Needed: the layer from which a motor core 28 mm long is stacked, 1,100,000 a year, with money for one tool. People assemble the motor by hand, so the core should reach them as one pack, not as loose layers.

The core stands still inside a ring of 30 magnets, whose faces lie 54 mm from the axis, with about 0.8 T in the gap and poles 11.3 mm wide. The field changes at up to 137 Hz. There are 27 teeth, each wound with nine turns of seven 0.56 mm wires in hand over a 0.2 mm liner. The core sits on a carrier 64.9 mm across that has one groove 4.08 mm wide and 1.4 mm deep, and passes 12 N m to it. Three sensors, each 4 mm wide and 1.5 mm deep, stand in the core's outer edge three slots apart, centred 52.6 mm from the axis. Seen from the end at which they enter, the middle one stands 140° counterclockwise from the groove.

At 137 Hz eddy losses are small, so 0.5 mm M400-50A is thin enough; finer sheet would take more press strokes for each core. The outside is 107 mm, which leaves a 0.5 mm gap.

A tooth gathers about one pole: 11.3 mm x 0.8 T through 5 mm is 1.8 T, close to what the steel carries. The ring behind the slots takes half of that, so 2.7 mm is enough, and the rest of the section is left for copper. Slot mouths are 2.2 mm, wide enough to feed the wire; three are opened to 4.3 mm for the sensors.

Nine half-sheared pegs, 2 mm across and 0.25 mm high, press into the pits of the sheet before, so the pack locks in the die. They stand at the roots of every third tooth, where the section is broadest. The first of a pack's 56 sheets has 2 mm holes in place of the pegs, pierced by punches that the same tool switches in, so that it doesn't lock to the pack before. A tab of 4 x 1.2 mm keys the bore to the carrier's groove.

The model, in build123d:

```python
"""Stator lamination. The die presses each sheet's half-sheared pegs into the pits of the one before, so that the core leaves it as one pack. The pitted face, at Z0, looks toward the end at which the sensors enter."""

from math import cos, radians, sin
from build123d import *

TEETH = 27
STATOR_D, STATOR_BORE = 107, 65
SHEET_T = 0.5
TOOTH_W, SLOT_FLOOR, TOOTH_TOP, SLOT_R = 5, 35.2, 51.5, 0.25
MOUTH_W, HALL_MOUTH_W = 2.2, 4.3
TAB_W = 4
TAB_H = 1.2
INTERLOCKS, INTERLOCK_R, INTERLOCK_D, INTERLOCK_H, INTERLOCK_FIT = 9, 35.3, 2, 0.25, 0.02
SLOT_PITCH = 360 / TEETH
HALL_AT = -140
UP = (Align.CENTER, Align.CENTER, Align.MIN)


def polar(r, angle):
    return r * cos(radians(angle)), r * sin(radians(angle))


def section(points, plane=Plane.XZ):
    """A closed outline through points (x, y) of the plane; a third number rounds that corner."""
    with BuildSketch() as outline:
        Polygon(*[p[:2] for p in points], align=None)
        for p in points:
            if len(p) == 3:
                fillet(outline.vertices().sort_by_distance((*p[:2], 0))[0], p[2])
    return plane * outline.sketch


def slot_corners(inset=0):
    """With the slot along +X: where its flanks would meet, with the radius of its round floor, and the head of one flank."""
    a, flank = radians(SLOT_PITCH / 2), TOOTH_W / 2 + inset
    floor_r = ((SLOT_FLOOR + inset) * sin(a) - flank) / (1 - sin(a))
    return (flank / sin(a), 0, floor_r), (TOOTH_TOP * cos(a) + flank * sin(a), TOOTH_TOP * sin(a) - flank * cos(a))


def slot_outline(mouth):
    floor, head = slot_corners()
    side = [(*head, SLOT_R), (head[0], mouth / 2), (STATOR_D / 2 + 0.3, mouth / 2)]
    return [floor, *side, *[(p[0], -p[1], *p[2:]) for p in reversed(side)]]


def in_slot(k, points):
    """The points of slot 0, turned to slot k."""
    return [(*tuple(Vector(*p[:2]).rotate(Axis.Z, k * SLOT_PITCH))[:2], *p[2:]) for p in points]


def slot_mouth(k):
    """Three slots, three apart, open wider for the Hall sensors."""
    return HALL_MOUTH_W if k in (0, 3, TEETH - 3) else MOUTH_W


def core_bore():
    with BuildSketch() as bore:
        Circle(STATOR_BORE / 2)
        with PolarLocations(STATOR_BORE / 2, 1, -HALL_AT):
            Rectangle(2 * TAB_H, TAB_W, mode=Mode.SUBTRACT)
    return bore.sketch


def interlocks():
    """At the root of every third tooth."""
    return [polar(INTERLOCK_R, 360 / INTERLOCKS * (k + 0.5)) for k in range(INTERLOCKS)]


def core_sheet():
    slots = [section(in_slot(k, slot_outline(slot_mouth(k))), Plane.XY) for k in range(TEETH)]
    bore = core_bore()
    with BuildPart() as sheet:
        with BuildSketch():
            Circle(STATOR_D / 2)
            add([bore, *slots], mode=Mode.SUBTRACT)
        extrude(amount=SHEET_T)
    return sheet.part


plain = core_sheet()
with BuildPart() as sheet:
    add(plain)
    with Locations(*interlocks()):
        Cylinder((INTERLOCK_D + INTERLOCK_FIT) / 2, SHEET_T + INTERLOCK_H, align=UP)
        Cylinder(INTERLOCK_D / 2, INTERLOCK_H, align=UP, mode=Mode.SUBTRACT)

result = sheet.part
```
